The side walls of a 28 kg bench unit's housing end at the bottom in a plain edge, and the floor needs a ledge there to be screwed up against. One piece is wanted for each side, 400 a year, lying inside the 1.2 mm wall, level with its lower edge, between front and rear returns that leave 552 mm clear. Measured from the wall's outer face and the middle of that length, the floor's M4 screws come from below 11 mm in, at the middle and 234 mm either side; nuts for the feet, 11 mm across, stand on the floor 30 mm in and 266 mm either side, and the ledge passes on up to 337 N when a hand leans on that side with 200 N (28 x 9.81 / 2 + 200), while fitting the floor must need no hand inside the housing.

A ledge 552 mm long that only has to press on a floor and hold three screws can be a plain angle. I laser cut it from 1.2 mm DC01 steel, the gauge of the wall, so the two weld evenly, and bend it once.

- **Length:** 551.4 mm leaves 0.3 mm at each end, close enough to weld to the returns as well.
- **Flat leg:** it ends 20 mm from the wall's outer face. The feet's nuts begin at 30 - 5.5 = 24.5 mm, so 4.5 mm stays free.
- **Upright leg:** 8 mm gives the weld a face on the wall and exceeds the 7.2 mm, six thicknesses, that our press brake needs.
- **Holes:** 1.2 mm of steel holds fewer than two turns of an M4 thread, and loose nuts would need a hand inside the housing. The three holes are therefore 5.4 mm, for pressed-in clinch nuts. A nut 7.9 mm across, centred 11 mm in, stays 3.4 mm clear of the bend.

The model, in build123d:

```python
"""Floor angle."""

from build123d import *

D = 540
T = 1.2  # steel sheet, bent at an inside radius of T
SEAM = 0.3
NOSE = 52
FLANGE = 20
ANGLE_LEG = 8
FLOOR_IN, FLOOR_PITCH = 11, 234  # screws
CLINCH = {3: (4.2, 6.3, 1.5), 4: (5.4, 7.9, 2), 5: (6.4, 8.7, 2), 6: (8.7, 11, 4)}  # hole, body, height


def rod(d, z0, z1, mode=Mode.ADD):
    with Locations((0, 0, (z0 + z1) / 2)):
        Cylinder(d / 2, abs(z1 - z0), mode=mode)


def pierce(places, d):
    with Locations(*places):
        rod(d, -2 * T, 2 * T, CUT)


CUT = Mode.SUBTRACT


def side_angle(flange, depth):
    """The return along one side of a box, welded in because a brake's punch can't pass four returns."""
    with BuildPart() as angle:
        with BuildSketch(Plane.XZ), Locations((T, 0)):
            RectangleRounded(100, 100, 2 * T, align=Align.MIN)
            offset(amount=-T, mode=CUT)
            Rectangle(flange - T, ANGLE_LEG, align=Align.MIN, mode=Mode.INTERSECT)
        extrude(amount=depth / 2 - flange - SEAM, both=True)
    return angle.part


with BuildPart() as angle:
    add(side_angle(FLANGE, D + NOSE))
    pierce([Pos(FLOOR_IN, k * FLOOR_PITCH) for k in (-1, 0, 1)], CLINCH[4][0])

result = angle.part
```
